A gripper's cam moves each finger through a small roller on the finger's pin. The roller turns on a hardened 1.94 mm journal, between the pin's collar and a housing floor 3 mm apart, and runs in a 4.1 mm wide track through a hardened cam 2.5 mm thick, whose rear face is 0.2 mm off that floor. The journal's tip, with a 0.3 mm chamfer, is 0.2 mm off the floor too. The track is a spiral round the cam's axis, and its inner wall is convex, with a radius that falls to 2.7 mm where the fingers are closed. The roller carries up to 45 N sideways at 180 cycles a minute in grease, with the load changing sides at each stroke, and 4,000 are needed a year.

Pressed against the track's inner wall where it curves most, the 2 mm radius of the roller and the wall's 2.7 mm act as one of 1.15 mm (1/(1/2 + 1/2.7)), and 45 N on 2.2 mm of line contact gives about 800 MPa (√(45 × 115,000/(π × 2.2 × 1.15))). That calls for hard steel, so the roller is 420 stainless, turned and reamed from bar, hardened, and ground outside on a mandrel.

It is 4 mm across, with 0.1 mm of play in the track, so it touches one wall at a time and can roll. The 2 mm bore gives 0.06 mm on the journal and leaves a 1 mm wall. Bearing pressure in the bore is about 10 MPa (45/(1.94 × 2.4)), which suits a plain greased bore.

At 2.8 mm long it has 0.1 mm free at each end, between collar and floor, and spans the cam's full thickness. Both outer edges have 0.3 mm chamfers.

The part in CadQuery (millimetres):

```python
"""Pin roller."""

import cadquery as cq

LEAD_IN = 0.3
BODY_LENGTH = 7.3
CHAMBER_LENGTH = 7.5
SPIGOT_LENGTH = 2.2
CHAMBER_DEPTH = SPIGOT_LENGTH + CHAMBER_LENGTH
BEARING_WIDTH = 2.5
SHAFT_GLAND = 1.2
BACKUP_THICKNESS = 0.3
END_WALL = 0.5
SEAT_DEPTH = BEARING_WIDTH + BACKUP_THICKNESS + SHAFT_GLAND
NECK_LENGTH = 7.8
BLOCK_LENGTH = 7.7
ADAPTOR_LENGTH = NECK_LENGTH + BLOCK_LENGTH
CAM_ROOM_FLOOR = CHAMBER_DEPTH + END_WALL + SEAT_DEPTH
HOLDER_LENGTH = 8
RAIL_HEIGHT = 5
SEAT_Z = HOLDER_LENGTH - RAIL_HEIGHT
PIN_COLLAR_LENGTH = 1.3
PIN_ROLLER_D, PIN_ROLLER_BORE, PIN_ROLLER_PLAY = 4, 2, 0.1  # it lies between the pin's collar and the cam room's floor
ADAPTOR_Z = BODY_LENGTH
FLOOR_Z = ADAPTOR_Z + CAM_ROOM_FLOOR
HOLDER_Z = ADAPTOR_Z + ADAPTOR_LENGTH
RAIL_Z = HOLDER_Z + SEAT_Z
PIN_ROLLER_LENGTH = RAIL_Z - PIN_COLLAR_LENGTH - FLOOR_Z - 2 * PIN_ROLLER_PLAY


roller = (
    cq.Workplane("XY")
    .circle(PIN_ROLLER_D / 2)
    .extrude(PIN_ROLLER_LENGTH)
    .edges("%CIRCLE")
    .chamfer(LEAD_IN)
    .faces(">Z")
    .workplane()
    .hole(PIN_ROLLER_BORE)
)

result = roller
```
